Lunar dust is sharp and would ruin the wheel bearings of a small rover. A seal has to stop what gets past a narrow gap at the hub.

- Turning hub: 14 mm across, smooth aluminium, about 27 rpm at rated torque, in either direction.
- Fixed seat: 17 mm across and 2 mm deep, round the same axis, open toward the bearing. Its outer lip leaves a 0.3 mm gap round the hub.
- A spring washer with a 17.6 mm bore lies against the seat's open side and must not be touched.
- Vacuum, so no wet lubricant; -40 to +80 °C.
- Drag must be small beside a drive torque of 1.2 N m.
- Twelve a year.

At 27 rpm the hub's surface moves at only 20 mm/s, so a dry rubbing seal is enough. A rubber lip would want grease and stiffen in the cold. Felt needs neither a mould nor lubricant, and it traps grains among its fibres.

The ring is laser-cut from 2 mm sheet, which fills the seat's depth and stays out of the washer's way. Its outside is 17 mm, to be bonded into the seat.

The bore decides the sealing. Between seat and hub there is 1.5 mm; with a bore of 13 mm the felt is 2 mm wide, so it is squeezed by a quarter. It thus keeps touching as it wears or as the hub shifts in its bearings. The drag is still to be measured.

The part in build123d (millimetres):

```python
"""Dust seal. A felt ring as cut; it is squeezed by a quarter between its seat and the hub's shoulder."""

from build123d import *

SHOULDER_D = 14
SEAL_D = 17
SEAL_T = 2
SEAL_BORE = SHOULDER_D - 1


def turned(outline):
    """A solid of revolution about z from (diameter, z) corners."""
    with BuildPart() as part:
        with BuildSketch(Plane.XZ):
            Polygon(*[(d / 2, z) for d, z in outline], align=None)
        revolve(axis=Axis.Z)
    return part.part


outside = SEAL_D
bore = SEAL_BORE
length = SEAL_T

result = turned([(bore, 0), (outside, 0), (outside, length), (bore, length)])
```
